Operators want a place in the front edge of the control box for a pencil, keys and inserts. It is a recess behind an opening in the box's front sheet.

Take the opening's lower left corner, on the sheet's inner face, as datum.
- Opening: 264 wide, 83 high.
- Behind it stands a switch unit, over the full width. Its lower end face slopes from 47 behind the sheet, at 80 above the datum, to 27 behind it at 112.
- Flat plates, 2 thick, close the recess at both ends; they are welded on, as is the recess to the sheet.
- Nothing may fall through into the wiring.
- Load: a few hundred grams, and a hand pressing with 50 N.
- Oily fingers and some coolant.
- 40 a year.

A channel open to the front gives floor, back and ceiling from one strip, so the only joints are the welds at the ends and round the opening. Nothing can get through to the wiring.

It is folded from 2 mm DC01 with two bends, then welded in and powder-coated together with the box. The same thickness as the sheet and end plates makes the thin welds easy.

The recess is 40 mm deep outside, which keeps its rounded upper corner about 5 mm off the switch unit; inside, 38 mm remain. Its height is 87 mm outside and 83 mm inside, so floor and ceiling lie level with the opening's edges and there is no lip to stop a cloth when it is wiped out. The length is 264 mm, the same as the opening.

The part in build123d (millimetres):

```python
"""Pendant tray, where it lies in the machine: x to the right, y to the rear, z up. The brief's datum is at (578, -1238, 967)."""

from build123d import *

SHEET = 2
LONG_PANEL, LONG_BEND = 2650, 6  # longer bends are made on a wide die, with this inside radius
DESK_EDGE = (-1240, 1062)
TRAY_X = (578, 842)
TRAY_Z = (965, 1052)
ORIGIN = Location()
CUT = Mode.SUBTRACT
PITCH = {4: 0.7, 5: 0.8, 6: 1, 8: 1.25, 10: 1.5, 12: 1.75, 16: 2}
COUNTERBORE = {4: 8, 5: 10, 6: 11, 8: 15, 10: 18, 12: 20, 16: 26}


def section_plane(axis, span):
    """The plane at the start of a span. Its coordinates are (y, z) across X, (x, z) across Y and (x, y) across Z."""
    return {"X": Plane.YZ.offset(min(span)), "Y": Plane.XZ.offset(-max(span)), "Z": Plane.XY.offset(min(span))}[axis]


def pull(sketch, axis, span, mode=Mode.ADD, at=ORIGIN):
    """Extrudes a sketch over a span of an axis."""
    plane = Plane(at * section_plane(axis, span).location)
    extrude(plane * sketch, abs(span[1] - span[0]), dir=plane.z_dir, mode=mode)


def outline(corners, radius=0):
    """A polygon with rounded corners; a corner's third value is its own radius."""
    with BuildSketch() as section:
        Polygon(*[c[:2] for c in corners], align=None)
        radii = [c[2] if len(c) > 2 else radius for c in corners]
        for r in sorted(set(radii) - {0}):
            fillet([section.vertices().sort_by_distance((*c[:2], 0))[0] for c, own in zip(corners, radii) if own == r], r)
    return section.sketch


def prism(corners, axis, span, mode=Mode.ADD, radius=0, at=ORIGIN):
    pull(outline(corners, radius), axis, span, mode, at)


def turned(profile, mode=Mode.ADD, at=ORIGIN):
    """Revolves (diameter, z) corners about z."""
    with BuildPart(mode=Mode.PRIVATE) as body:
        revolve(Plane.XZ * outline([(d / 2, *rest) for d, *rest in profile]), Axis.Z)
    add([place * body.part for place in (at if isinstance(at, (list, tuple)) else [at])], mode=mode)


def stepped(start, *steps, mode=Mode.ADD, at=ORIGIN):
    """A shaft or bore from z = start, in steps of (diameter, z at its end)."""
    profile = [(0, start)]
    for d, z in steps:
        profile += [(d, profile[-1][1]), (d, z)]
    turned([*profile, (0, profile[-1][1])], mode, at)


def inset(line, by):
    """The parallel of an open line, to its right."""
    normals = [Vector(b[1] - a[1], a[0] - b[0]).normalized() for a, b in zip(line, line[1:])]
    shifts = [(m + n) * (by / (1 + m.dot(n))) for m, n in zip([normals[0], *normals], [*normals, normals[-1]])]
    return [(p[0] + s.X, p[1] + s.Y) for p, s in zip(line, shifts)]


def bent(line, by, radius):
    """That parallel with its corner radii, where those of the line are radius[0] at left turns and radius[1] at right turns."""
    left = [(b[0] - a[0]) * (c[1] - b[1]) > (b[1] - a[1]) * (c[0] - b[0]) for a, b, c in zip(line, line[1:], line[2:])]
    return [(*p, r) for p, r in zip(inset(line, by), [0, *[radius[0] + by if turn else radius[1] - by for turn in left], 0])]


def folded(line, axis, span, thick=SHEET, radius=0):
    """Sheet folded along a line, lying to its right, with an inside radius of one thickness unless the bends are long or a radius is given."""
    inside = radius or (LONG_BEND if span[1] - span[0] > LONG_PANEL else thick)
    prism([*bent(line, 0, (inside, inside + thick)), *reversed(bent(line, thick, (inside, inside + thick)))], axis, span)


def drill(*patterns, mode=CUT):
    """Clearance holes, counterbored where the heads are sunk."""
    for s in patterns:
        stepped(-s.grip, (s.clearance, 0), *([(COUNTERBORE[s.d], s.sunk)] if s.sunk else []), mode=mode, at=s.places)


def tap(*patterns, mode=CUT):
    """Tapped holes: the thread runs two pitches past the screw, and the drill two more."""
    for s in patterns:
        core, end = s.d - PITCH[s.d], -s.length - 2 * PITCH[s.d]
        floor = end - 2 * PITCH[s.d]
        turned([(0, 1 - s.grip), (s.d, 1 - s.grip), (s.d, end), (core, end), (core, floor), (0, floor - 0.3 * core)], mode, s.places)


def sheet(line, axis, span, *drilled, thick=SHEET, tapped=()):
    with BuildPart() as piece:
        folded(line, axis, span, thick)
        drill(*drilled)
        tap(*tapped)
    return piece.part


def tray_section():
    mouth = DESK_EDGE[0] + SHEET
    return [(mouth, TRAY_Z[1]), (mouth + 40, TRAY_Z[1]), (mouth + 40, TRAY_Z[0]), (mouth, TRAY_Z[0])]


result = sheet(tray_section(), 'X', TRAY_X)
```
